- The lower cutting edge for one hole in a 60-sheet paper punch; paper slides over it.
- Datum: centre of its seat, at the paper face; y points away from the punch.
- The punch comes down at (0, −8.5) mm. It is 5.97 mm across, with 0.03 mm of play in its guides and a 0.1 mm lead-in on its points.
- The seat is a round hollow in 2 mm sheet, 1.8 mm deep and 31 mm across its flat floor, with an 8 mm chip hole under the punch.
- Two 3.8 mm holes at (±7, 3) take M3 × 4 screws from below, on 0.5 mm washers.
- Has to be centred on its own punch at assembly, and be renewable.
- Load: 900 N downwards round the hole, 10,000 full stacks.
- 100,000 a year, two per paper punch.

The cutting edge must be hard, yet the screws need threads that don't crack. Case-hardening steel 16MnCr5 gives both: the disc is hardened to 58 HRC round the hole only, and the tapped holes stay soft. It is pierced, tapped and blanked, then hardened and ground.

The disc is 1.8 mm thick, flush with the paper face. At 30 mm across it can shift 0.4 mm each way in its seat, as far as the screw holes allow, until it is centred. The bore is 6.04 mm, which leaves 0.07 mm on the punch's diameter: more than the guides' play, so the points find it. The sheet below supports the disc to within 1.4 mm of the cutting edge, even at the end of its float.

The screws reach 4 − 0.5 − 2 = 1.5 mm into the disc, three threads, and end 0.3 mm under the paper. A 0.4 mm chamfer round the top rim leads the lowest sheet over it.

The model, in FreeCAD:

```python
"""Die disc."""

import FreeCAD as App
import Part
from FreeCAD import Vector

HOLE_D = 6
DIE_D = 30
DIE_OFFSET = 8.5
DIE_T = 1.8
DIE_CHAMFER = 0.4
DIE_SCREWS = [(-7, 3), (7, 3)]
DIE_BORE = HOLE_D + 0.04  # more play than in the guides, so that the punch finds it
SCREW_D = 3

disc = Part.makeCylinder(DIE_D / 2, DIE_T, Vector(0, 0, -DIE_T))
rim = [e for e in disc.Edges if e.BoundBox.ZMin > -DIE_T / 2]
disc = disc.makeChamfer(DIE_CHAMFER, rim)  # leads the lowest sheet over the rim

holes = [Part.makeCylinder(DIE_BORE / 2, DIE_T + 2, Vector(0, -DIE_OFFSET, -DIE_T - 1))]
for x, y in DIE_SCREWS:
    holes.append(Part.makeCylinder(SCREW_D / 2, DIE_T + 2, Vector(x, y, -DIE_T - 1)))

result = disc.cut(holes)
Part.show(result)
```
